A drone's left leg plugs in under the body's floor and comes off by hand. Design the fixed socket. Datum A is where the leg's axis meets the floor's underside, 45 mm left of the mid-plane; x outward, y aft, z up from the floor.

The leg runs down along (0.552, 0.256, −0.794). It is a carbon-fibre tube 21.9 mm across, from 50 mm below A to the skid at 308 mm. A notch in its upper end, 3.2 mm wide, on the aft side, must meet a 3 mm pin centred 56 mm from A.

Four M4 screws come down through the floor at (−18, −12), (−18, 20), (−2, −19) and (−3, 27), with 6 mm of thread below it. A bonded collar, 28.7 mm bore at the socket's mouth, opening 1.3° a side upward, covers its last 19 mm, 98 mm from A. Its M4 hand screw enters from the front, 89 mm from A.

In use the floor slopes 15° down aft. A hard landing puts 154 N straight up on the skid's tip, a level 183 mm outward and 157 forward. Rain, grit. 10,000 a year.

Measured level, the skid's tip is 241 mm away, so 154 N gives 37 N m at the floor. If the socket tips on its flange's outer front corner, the furthest screw pulls with about 300 N. That suits M4 threads in A380, so the flange is tapped directly. It is 6 mm thick and about 47 × 56 mm, and it slopes to the leg's axis as the floor does.

The barrel is die-cast along the leg. Its outside is a cone, 28.5 mm at the mouth and wider toward the floor, which gives draft and the collar's seat. At the upper end of the bore the section sees about 16 MPa.

The bore is reamed to 22 mm over 48 mm, so a 21.9 mm tube slides in by hand without much shake. Above it the core leaves the casting hollow. One cross hole takes the 3 mm pin that sets the skid straight, and another passes the hand screw. Paint keeps the weather off the outside, but alone it would leave the reamed bore bare, and wet carbon fibre corrodes bare aluminium until the leg sticks. So after machining, an electrophoretic coat 0.02 mm thick goes on under the paint and in the bore, with the threads and the pin's hole masked. That leaves the tube 0.06 mm of play. The collar's seat gets the coat but no paint, which leaves 0.08 mm a side for the glue.

CAD program (OpenSCAD, mm):

```openscad
// Left leg socket. The origin is on the skid's axis and z runs up the leg; the brief's datum A lies at z = 308.2.

$fn = 96;
eps = 0.01;

FAR = 500;  // beyond every piece
SPRING_PIN_D = 3;
SPRING_PIN_L = 6;
M4_PITCH = 0.7;
BAY_PITCH = 15;
BAY_ORIGIN = [0, 40, 252];
FLOOR = 3;
TEE_AT = [215, -25, 13];
LEG_LEAN = 33.6;
SKID_TOE = 4.3;
STRUT_D = 22;
STRUT_TOP = 258;
SOCKET_Z = 210;
SOCKET_D = [28.5, 34];
SOCKET_FLANGE = 6;
LEG_LOCK_Z = 219;
LEG_KEY_Z = 252;
// x, y and corner radius
SOCKET_PLAN = [[22, -104, 5], [56, -104, 8], [69, -90, 8], [69, -62, 8], [56, -48, 8], [22, -48, 5]];
SOCKET_SCREWS = [[27, -92], [27, -60], [43, -99], [42, -53]];

function turn_x(a) = [[1, 0, 0], [0, cos(a), -sin(a)], [0, sin(a), cos(a)]];
function turn_y(a) = [[cos(a), 0, sin(a)], [0, 1, 0], [-sin(a), 0, cos(a)]];
function turn_z(a) = [[cos(a), -sin(a), 0], [sin(a), cos(a), 0], [0, 0, 1]];
function unit(v) = v / norm(v);

// The floor of the bay, seen from the leg
to_leg = turn_y(LEG_LEAN) * turn_z(-SKID_TOE);
floor_turn = to_leg * turn_x(-BAY_PITCH);
floor_at = to_leg * (BAY_ORIGIN - TEE_AT) + floor_turn * [0, 0, -FLOOR];
FLOOR_IN_LEG = [
    [floor_turn[0][0], floor_turn[0][1], floor_turn[0][2], floor_at[0]],
    [floor_turn[1][0], floor_turn[1][1], floor_turn[1][2], floor_at[1]],
    [floor_turn[2][0], floor_turn[2][1], floor_turn[2][2], floor_at[2]],
    [0, 0, 0, 1]
];

// All that lies below a plane parallel to the floor
module under_floor(z = 0) {
    multmatrix(FLOOR_IN_LEG)
        translate([-FAR, -FAR, z - FAR])
            cube([2 * FAR, 2 * FAR, FAR]);
}

// A drilled hole that enters at the origin and runs down z, with the drill's point
module drilled(d, depth) {
    rotate_extrude()
        polygon([[0, eps], [d / 2, eps], [d / 2, -depth], [0, -depth - d / 2 / tan(59)]]);
}

// A drilled hole with its thread at the major diameter
module tapped(m, pitch, thread, depth) {
    drilled(m - pitch, depth);
    translate([0, 0, -thread])
        cylinder(d = m, h = thread + eps);
}

// The flange's outline along the strut, narrowing by the draft toward its foot
module socket_flange(z0 = 265, z1 = 345, draft = 1.5, margin = 0.5) {
    n = len(SOCKET_PLAN);
    h = z1 - z0;
    outline = [for (p = SOCKET_PLAN)
        let (q = FLOOR_IN_LEG * [p[0], p[1], -SOCKET_FLANGE / 2, 1]) [q[0], q[1]]];
    hull()
        for (i = [0 : n - 1]) {
            r = SOCKET_PLAN[i][2];
            a = unit(outline[i] - outline[(i + n - 1) % n]);
            b = unit(outline[(i + 1) % n] - outline[i]);
            centre = outline[i] + [-a[1] - b[1], a[0] + b[0]] * (r / (1 + a * b));
            translate([centre[0], centre[1], z0])
                cylinder(h = h, r1 = r + margin - h * tan(draft), r2 = r + margin);
        }
}

// The cored bore, drafted both ways from its waist
module socket_core() {
    foot = SOCKET_Z - 1;
    waist = STRUT_TOP + 2;
    top = 340;
    rotate_extrude()
        polygon([
            [0, foot],
            [(STRUT_D - 1) / 2, foot],
            [(STRUT_D - 1) / 2 - (waist - foot) * tan(1.1), waist],
            [(STRUT_D - 3) / 2, waist],
            [(STRUT_D - 3) / 2 + (top - waist) * tan(1.5), top],
            [0, top]
        ]);
}

// Along the strut; its flange lies under the floor of the bay.
module socket_casting() {
    top = 330;
    difference() {
        intersection() {
            union() {
                translate([0, 0, SOCKET_Z])
                    cylinder(h = top - SOCKET_Z, d1 = SOCKET_D[0], d2 = SOCKET_D[1]);
                difference() {
                    socket_flange();
                    under_floor(-SOCKET_FLANGE);
                }
            }
            under_floor();
        }
        socket_core();
    }
}

// The bore is drawn as reamed; its electrophoretic coat, 0.02 thick, brings it to 21.96
module strut_bore() {
    r = STRUT_D / 2;
    drill = r - 0.25;
    sink = 0.5;
    rotate_extrude()
        polygon([
            [0, SOCKET_Z - eps],
            [r + sink + eps, SOCKET_Z - eps],
            [r, SOCKET_Z + sink],
            [r, STRUT_TOP],
            [drill, STRUT_TOP],
            [drill, STRUT_TOP + 0.1],
            [0, STRUT_TOP + 0.1 + drill / tan(59)]
        ]);
}

module socket_holes() {
    strut_bore();
    multmatrix(FLOOR_IN_LEG)
        for (p = SOCKET_SCREWS)
            translate([p[0], p[1], 0])
                tapped(4, M4_PITCH, 8, 9);
    translate([0, -16, LEG_LOCK_Z])
        rotate([90, 0, 0])
            drilled(4.2, 7);
    // a pin in the socket, on which the strut's notch sets the skid straight
    translate([0, STRUT_D / 2 - 1.6 + SPRING_PIN_L, LEG_KEY_Z])
        rotate([-90, 0, 0])
            drilled(SPRING_PIN_D, SPRING_PIN_L);
}

module left_leg_socket() {
    difference() {
        socket_casting();
        socket_holes();
    }
}

left_leg_socket();
```
